Four of these hang a drone's camera rails and battery tray under its hub.

- Datum: the rail's axis. x points away from the hub's middle, z up.
- Rail: carbon tube, 10 mm across, running along y. It slides in from one end and must then be held without drilling.
- Hub plate: underside at z = 93, with M3 screws coming down at x = −14 and x = 4.
- Tray: top face at z = 0, with an M3 screw coming up at x = −17. It ends at x = −11.
- The battery lies on the tray inboard of x = −26, up to z = 60.
- Worst load on one hanger, in a hard landing at 6 g: 22.5 N down at the rail and 22.5 N down at the tray's screw.
- Keys reach the rail's fastening from below only.
- 800 a year, with no dedicated tooling.

All the interfaces lie in one plane across the rail, so the hanger is a flat profile, milled from 6 mm thick 6061 with no tool of its own.

The stem is 5 mm wide. The tray's pull bends it with 22.5 × 17 / 25 mm³ = 15 MPa, so strength is ample. It leans 5 mm inboard on the way up, to meet the middle of a head that takes both hub screws.

The rail passes through a 10 mm eye with a 3 mm wall. A 1.6 mm slit opens the eye on the outboard side, and an M3 screw from below closes it on the tube, so the carbon is not drilled. Inboard, a shelf 5 mm high carries the tray's thread. It ends at x = −20.5, which is 5.5 mm short of the battery. The inside corners at the stem and shelf have a 3.2 mm radius for the cutter.

The model, in build123d:

```python
"""Rail hanger."""

from build123d import *

LEAD_IN = 0.3
M3 = 3
M3_CLEAR = 3.2
THREAD_DEPTH = 7
RAIL_D = 10
HANGER_SCREW_XS = (-14, 4)
RAIL_DROP = 93
HANGER_T, HANGER_EYE_R, HANGER_STEM, HANGER_HEAD_H, HANGER_BLEND = 6, 8, 5, 6, 3.2
HANGER_PINCH_X, HANGER_LUG_H, HANGER_SLIT, HANGER_EDGE = 9, 6, 1.6, 3.5
SHELF_SCREW_X, SHELF_H = -17, 5  # the tray hangs under this lug
LOW = (Align.MIN, Align.MIN)
FROM_X = (Align.MIN, Align.CENTER)


def corners(sketch, *points):
    """The sketch's vertex nearest to each point."""
    return [sketch.vertices().sort_by_distance((*p, 0))[0] for p in points]


left, right = HANGER_SCREW_XS[0] - HANGER_EDGE, HANGER_SCREW_XS[1] + HANGER_EDGE
middle, under, half = (left + right) / 2, RAIL_DROP - HANGER_HEAD_H, HANGER_STEM / 2
lug_end, shelf_end = HANGER_PINCH_X + HANGER_EDGE, SHELF_SCREW_X - HANGER_EDGE
with BuildPart() as hanger:
    with BuildSketch(Plane.XZ) as side:
        Circle(HANGER_EYE_R)
        with Locations((0, -HANGER_EYE_R)):
            Rectangle(lug_end, HANGER_EYE_R + HANGER_LUG_H, align=LOW)
        Rectangle(-shelf_end, SHELF_H, align=(Align.MAX, Align.MIN))
        with Locations((left, under)):
            Rectangle(right - left, HANGER_HEAD_H, align=LOW)
        Polygon((half, HANGER_LUG_H), (middle + half, under), (middle - half, under), (-half, HANGER_LUG_H), align=None)
        fillet(corners(side, (middle + half, under), (middle - half, under), (half, HANGER_EYE_R), (-half, HANGER_EYE_R),
                       (-HANGER_EYE_R, 0), (-HANGER_EYE_R, SHELF_H)), HANGER_BLEND)
        Rectangle(2 * lug_end, HANGER_SLIT, align=FROM_X, mode=Mode.SUBTRACT)
    extrude(amount=HANGER_T / 2, both=True)
    with Locations(Plane.XZ.offset(HANGER_T / 2)):
        CounterSinkHole(RAIL_D / 2, RAIL_D / 2 + LEAD_IN, counter_sink_angle=90)
    with Locations(*[(x, 0, RAIL_DROP) for x in HANGER_SCREW_XS], (HANGER_PINCH_X, 0, 0), (SHELF_SCREW_X, 0, 0)):
        Hole(M3 / 2, THREAD_DEPTH)
    with Locations((HANGER_PINCH_X, 0, -HANGER_EYE_R)):
        Hole(M3_CLEAR / 2, HANGER_EYE_R)

result = hanger.part
```
